A chain-driven robot wheel needs its axle. Lengths run outboard from the sprocket's inner face.
- Sprocket: 0 to 25, bore 17 H7. Wheel hub: 93 to 119, bore 17 H7. Both use 5 × 5 × 20 keys to DIN 6885.
- Two 6004 bearings (20 bore, 12 wide) at 34 to 46 and 70 to 82, with a spacer between. Their inner rings must be held endwise.
- A lip seal for a 25 mm shaft runs at 84.5 to 91.5, in grit and water.
- A 4 mm washer and an M10 lock nut, 11.4 high, hold the hub.
- Peak torque is 44 N m, when the chain pulls 1,600 N at 2.7. The wheel carries 265 N at 110, and up to 210 N sideways at 126 mm radius.
- It must resist rust without paint. 600 a year.

The seal needs a hard track and the rest must not rust, so the axle is turned from stainless 420, which hardens. The 25 mm collar, from 82 to 93, is hardened and ground for it. It also gives the outer bearing its shoulder and the hub its stop.

From there the axle steps down both ways: a 20 k6 journal with a circlip groove at 34, and 17 mm seats for sprocket and hub. Everything goes on from its own end. The two keyways are milled in line, 3 mm deep.

The chain's pull stresses it most at the sprocket keyway's end: 1,600 × 20 mm is 32 N m, or about 80 MPa, with some 50 MPa of torsion. That is well within even the unhardened steel.

The M10 thread ends in a 7.7 mm relief. There a nut torque of 20 N m gives about 10 kN and 215 MPa, so that is the limit on assembly.

The model, in build123d:

```python
"""Stub axle. Its collar is hardened and ground for the seal's lips."""

from build123d import *

lead_in = 0.5
bearing_bore = 20
bearing_w = 12
bearing_span = 36
journal_d = bearing_bore + 0.01  # k6
axle_in, axle_out = 95, 241
seat_d, seat_play, collar_d, axle_thread = 17, 0.01, 25, 10  # the seats are g6
sprocket_w, bearing_x, hub_x, hub_l = 25, 129, 188, 26
sprocket_x = axle_in + sprocket_w
collar_x = bearing_x + bearing_span + bearing_w
seat_end = hub_x + hub_l - 1
relief_d, relief_w = 7.7, 3  # DIN 76
shaft_clip_d = 19
shaft_clip_w = 1.3
key_w = 5
key_l = 20
key_depth = 3
key_seat = key_w - 0.03  # P9
key_xs = (axle_in + sprocket_w / 2, hub_x + hub_l / 2 - 0.5)


def turned(profile, mode=Mode.ADD):
    """A solid of revolution about z, from its (radius, z) corners."""
    with BuildSketch(Plane.XZ) as section:
        Polygon(*profile, align=None)
    revolve(section.sketch, Axis.Z, mode=mode)


def axle_profile():
    """The stub axle's (radius, z) corners from its inner end to its outer."""
    seat, journal, collar, thread, c = (seat_d - seat_play) / 2, journal_d / 2, collar_d / 2, axle_thread / 2, lead_in
    groove = bearing_x - shaft_clip_w
    return [(r, x - axle_in) for r, x in [
        (seat - c, axle_in), (seat, axle_in + c), (seat, sprocket_x), (journal - c, sprocket_x), (journal, sprocket_x + c),
        (journal, groove), (shaft_clip_d / 2, groove), (shaft_clip_d / 2, bearing_x), (journal, bearing_x),
        (journal, collar_x - shaft_clip_w), (shaft_clip_d / 2, collar_x - shaft_clip_w), (shaft_clip_d / 2, collar_x),  # grinding relief
        (collar, collar_x), (collar, hub_x - 1), (collar - c, hub_x), (seat, hub_x), (seat, seat_end - c), (seat - c, seat_end),
        (relief_d / 2, seat_end), (relief_d / 2, seat_end + relief_w), (thread, seat_end + relief_w), (thread, axle_out - 1), (thread - 1, axle_out)]]


with BuildPart() as axle:
    turned([(0, 0), *axle_profile(), (0, axle_out - axle_in)])
    with BuildSketch(Plane.YZ.offset(seat_d / 2 - key_depth)):
        with Locations(*[(0, x - axle_in) for x in key_xs]):
            SlotCenterToCenter(key_l - key_w, key_seat, rotation=90)
    extrude(amount=key_w, mode=Mode.SUBTRACT)

result = axle.part
```
